A vacuum gate valve's carriage is driven by a link whose length sets the seal's squeeze; this is its lever end, 300 a year, joined to an M6 × 1 threaded eye whose tip comes to 19.1 mm from the lever's pin and whose shoulder is at 43.6 mm, with a 3.2 mm jam nut between. The lever is 6 mm plate on a removable 6 mm bronze pin, with 13.2 mm between the pin's head and clip; the link folds back to 31° from the lever, whose near edge there runs 1 mm from its centre line, and the carriage's floor lies 7.5 mm below the link's axis. If the carriage sticks when open, the stem's 2,000 N gives 2,000 × 24/101 / cos 59° ≈ 920 N along the link, which works dry in vacuum and is baked at 150 °C.

The link must fold round the lever and change length, so its end is a fork with a thread in its tail. I turn it from 13 mm 304 bar, which fits between the pin's head and clip and clears the carriage's floor by 1 mm. The slot and cross hole are then machined.

The slot is 6.4 mm wide and 24.5 mm deep from the fork's open end, which takes it 18 mm past the pin. Folded, the lever reaches about 13 mm past the pin, so a much shorter slot would stop the link before the valve was open. Beside the 6.03 mm pin hole the two cheeks keep about 16 mm² of metal: 920 / 16 ≈ 57 MPa.

The body ends 28 mm from the pin, which gives the eye nearly 9 mm of thread and leaves room for the jam nut. The thread opens into the slot, so it traps no gas. With the pin out, the symmetrical fork can be set in half turns, or 0.5 mm of length.

CAD program (build123d, mm):

```python
"""Link clevis."""

from build123d import *

PIN, REAM = 6, 0.03  # pin holes are reamed this much over to run, under to grip
RUN = PIN + REAM
FORK = 6.4
ROD_D = 13
CLEVIS_L = 28
CLEVIS_SLOT = 18
ROD_THREAD = 6
ON_FLOOR = (Align.CENTER, Align.CENTER, Align.MIN)

with BuildPart() as clevis:
    with Locations((0, 0, -ROD_D / 2)):
        Cylinder(ROD_D / 2, CLEVIS_L + ROD_D / 2, align=ON_FLOOR)
    chamfer(clevis.edges().filter_by(GeomType.CIRCLE), 0.5)
    with BuildSketch(Plane.YZ):
        SlotOverall(2 * CLEVIS_SLOT, FORK, rotation=90)
    extrude(amount=ROD_D, both=True, mode=Mode.SUBTRACT)
    with Locations((0, 0, CLEVIS_L)):
        Hole(ROD_THREAD / 2, CLEVIS_L - CLEVIS_SLOT + FORK / 2)  # M6, open to the slot
    with Locations(Rot(90, 0, 0)):
        Hole(RUN / 2)

result = clevis.part
```
